Leads to a drone's rear arm pass along the flat inner side of a frame beam and must not chafe or hang into the cargo bay. There are four of 6.5 mm and two of 3.5 mm diameter. The beam's side is 70 mm high; from the middle of the covered stretch, it has M4 threads 80 mm fore and aft and 23 mm above and below. The leads are drawn through after this part is on, and enter and leave at its ends. Its only load is their weight and vibration. Annual need: 200.

The beam can serve as the fourth wall, so the duct is an open channel that the beam closes once it is screwed on. It is 200 mm long, 34 mm high and 20 mm deep, with 2 mm walls. The 18 × 30 mm space inside holds all six leads loosely.

Four ears, 3 mm thick with 4.5 mm holes, meet the beam's threads. They stand above and below the channel, so the screws stay out of the leads' way, and the whole part is 60 mm high on the 70 mm face.

At 200 a year I print it in PA12 powder. That needs no tool, makes channel and ears in one piece, and gives an insulating wall. The outer corners are rounded to 5 mm. The leads are drawn over the channel's inner edges at its two ends and bend away there, and on square edges they could chafe in flight. These edges are therefore rounded to 1 mm, half the wall.

The model, in OpenSCAD:

```openscad
// Duct. Lies on a side beam's inner web, y = 0.

$fn = 96;

DUCT_LENGTH = 200;
DUCT_W = 20;
DUCT_H = 34;
DUCT_WALL = 2;
DUCT_SCREWS = [for (x = [-80, 80], z = [-23, 23]) [x, z]];

h = DUCT_H / 2;
half = DUCT_LENGTH / 2;
outer_r = 5;
inner_r = 3;
mouth_r = DUCT_WALL / 2;
tab = 3;
eps = 0.01;

// Lengthwise section of the channel, (x, height), flared at both mouths.
function flared(low, high) = concat(
    [[-half - eps, low], [-half - eps, high + mouth_r]],
    [for (a = [90:-5:0]) [-half + mouth_r * (1 - sin(a)), high + mouth_r * (1 - cos(a))]],
    [for (a = [0:5:90]) [half - mouth_r * (1 - sin(a)), high + mouth_r * (1 - cos(a))]],
    [[half + eps, high + mouth_r], [half + eps, low]]
);

module body() {
    rotate([90, 0, 90])
        linear_extrude(DUCT_LENGTH, center = true)
            hull() {
                translate([0, -h])
                    square([DUCT_W - outer_r, DUCT_H]);
                for (z = [outer_r - h, h - outer_r])
                    translate([DUCT_W - outer_r, z])
                        circle(outer_r);
            }
}

module tabs() {
    for (s = DUCT_SCREWS)
        translate([s[0], tab, s[1]])
            rotate([90, 0, 0])
                linear_extrude(tab)
                    offset(r = 3)
                        square([18 - 2 * 3, 14 - 2 * 3], center = true);
}

module channel() {
    y = DUCT_W - DUCT_WALL - inner_r;
    z = h - DUCT_WALL - inner_r;

    // between the rounded corners
    linear_extrude(2 * z, center = true)
        polygon(flared(-eps, y + inner_r));

    for (side = [0, 1])
        mirror([0, 0, side]) {
            // up to the side wall
            translate([0, y, 0])
                rotate([90, 0, 0])
                    linear_extrude(y + eps)
                        polygon(flared(-1, z + inner_r));

            // rounded corner
            translate([0, y, z])
                rotate([0, 90, 0])
                    rotate_extrude()
                        polygon([for (p = flared(0, inner_r)) [p[1], p[0]]]);
        }
}

module screw_holes() {
    for (s = DUCT_SCREWS)
        translate([s[0], -eps, s[1]])
            rotate([-90, 0, 0])
                cylinder(d = 4.5, h = tab + 2 * eps);
}

difference() {
    union() {
        body();
        tabs();
    }
    channel();  // the leads are drawn over the rounded edges of its mouths
    screw_holes();
}
```
